This is the rear lid of a 2U rack server, opened by hand for service. Datum: middle of the chassis's front lower edge; x right, y back, z up, in mm.

The chassis walls have outer faces at x ±219.75 and tops at z 86. Slots in them take 4 mm pins, which the lid brings: y 470, 560 and 680, z 81.5 when shut. The slots lead back and up at 30°. The rear face lies at y 794, with M3 threads at x ±85, z 78 for captive thumbscrews; their ferrules need a 5.6 mm hole. Parts inside reach z 86.95 behind y 430, and z 86 ahead of it.

In front lies the middle lid, which ends at y 423 and fills z 87 to 88. It must come off first, and no gap may open between the two. Nothing may rise above z 88.1. The width between the rack's posts is 450. We build 2,000 a year.

There is 1.15 mm between the parts inside and the height limit, so the lid is a single 1 mm sheet at z 87 to 88. Galvanised steel, punched and folded, suits 2,000 a year and needs no coating.

Side flanges 11.5 mm deep hang outside the chassis walls with 0.2 mm of play and carry three riveted pins each. Their holes are countersunk so that the heads stay flush. The lid is 441.9 mm wide, well inside the posts.

At the front the sheet steps down by its own thickness, and this lip runs 10 mm under the middle lid. It closes the gap, and it also sets the order: rising along the slots, the lip meets the middle lid, so that one has to go first.

At the rear a flange 6.5 mm deep folds over the chassis's end. It is too short for the screws at z 78, so two tabs 13 mm wide reach down to z 72 and hold the ferrules.

The part in FreeCAD (millimetres):

```python
"""Rear cover."""

import math
import FreeCAD as App
import Part
from FreeCAD import Vector

T = 1
WIDTH, DEPTH, HEIGHT = 439.5, 794, 88
OUT = WIDTH / 2
IN = WIDTH / 2 - T
LID = HEIGHT - T
COVER_Y = {"middle": (181, 423), "rear": (430, DEPTH - 1)}
LAP = 10
COVER_PIN_Y = (470, 560, 680)  # pins in slanted slots
COVER_GAP = 0.2
COVER_PIN_Z = 81.5
RIVET_SINK = {"d": 5.5, "hole": 3.1, "cone": 120}
FERRULE_D = 5.6
COVER_THUMBS = [(-85, 0), (85, 0)]
THUMB_Z = 78


def prism(points, direction):
    """Extrude the closed outline through the points."""
    return Part.Face(Part.makePolygon(points + points[:1])).extrude(direction)


def bend(sheet, inner, outer):
    """Round a bend of the sheet, given the (y, z) of its inner and outer corners."""
    for (y, z), r in ((inner, T), (outer, 2 * T)):
        corner = Vector(0, y, z)
        nearest = min(sheet.Edges, key=lambda e: e.CenterOfMass.distanceToPoint(corner))
        sheet = sheet.makeFillet(r, [nearest])
    return sheet


front, back = COVER_Y["rear"]
edge = COVER_Y["middle"][1]
start = front + 3
x = OUT + COVER_GAP + T

# Top with its two side flanges
sides = prism(
    [Vector(px, start, pz) for px, pz in [
        (x, 76.5), (x, HEIGHT), (-x, HEIGHT), (-x, 76.5),
        (T - x, 76.5), (T - x, LID), (x - T, LID), (x - T, 76.5),
    ]],
    Vector(0, back - 22 - start, 0),
)
for z, r in ((LID, T), (HEIGHT, 2 * T)):
    corners = [
        e for e in sides.Edges
        if all(abs(v.Z - z) < 1e-6 for v in e.Vertexes)
        and abs(e.Vertexes[0].Y - e.Vertexes[-1].Y) > T
    ]
    sides = sides.makeFillet(r, corners)
top = Part.makeBox(2 * x - 4 * T, back - start, T, Vector(2 * T - x, start, LID))

# Rear flange
rear = prism(
    [Vector(-IN, py, pz) for py, pz in [
        (DEPTH + T, 81.5), (DEPTH + T, HEIGHT), (780, HEIGHT),
        (780, LID), (DEPTH, LID), (DEPTH, 81.5),
    ]],
    Vector(2 * IN, 0, 0),
)
rear = bend(rear, (DEPTH, LID), (DEPTH + T, HEIGHT))

# Joggled lip
ramp = edge + 0.5
shift = T * math.tan(math.atan2(T, front - ramp) / 2)
lip = prism(
    [Vector(T - IN, py, pz) for py, pz in [
        (front + 10, HEIGHT), (front, HEIGHT), (ramp, LID), (edge - LAP, LID),
        (edge - LAP, LID - T), (ramp + shift, LID - T), (front + shift, LID), (front + 10, LID),
    ]],
    Vector(2 * (IN - T), 0, 0),
)
lip = bend(lip, (front + shift, LID), (front, HEIGHT))
lip = bend(lip, (ramp, LID), (ramp + shift, LID - T))

# Tabs for the thumbscrews
tabs = []
for px, pz in COVER_THUMBS:
    tab = Part.makeBox(13, T, 12, Vector(px - 13 / 2, DEPTH, THUMB_Z + pz - 12 / 2))
    hole = Part.makeCylinder(
        FERRULE_D / 2, T, Vector(px, DEPTH, THUMB_Z + pz), Vector(0, 1, 0)
    )
    tabs.append(tab.cut(hole))

lid = sides.multiFuse([top, rear, lip] + tabs).removeSplitter()

# Countersunk holes for the cover pins
sink_depth = RIVET_SINK["d"] / 2 / math.tan(math.radians(RIVET_SINK["cone"] / 2))
for side in (-1, 1):
    inward = Vector(-side, 0, 0)
    for y in COVER_PIN_Y:
        pin = Vector(side * x, y, COVER_PIN_Z)
        hole = Part.makeCylinder(RIVET_SINK["hole"] / 2, 2 * T, pin, inward)
        sink = Part.makeCone(RIVET_SINK["d"] / 2, 0, sink_depth, pin, inward)
        lid = lid.cut(hole.fuse(sink))

result = lid
Part.show(result)
```
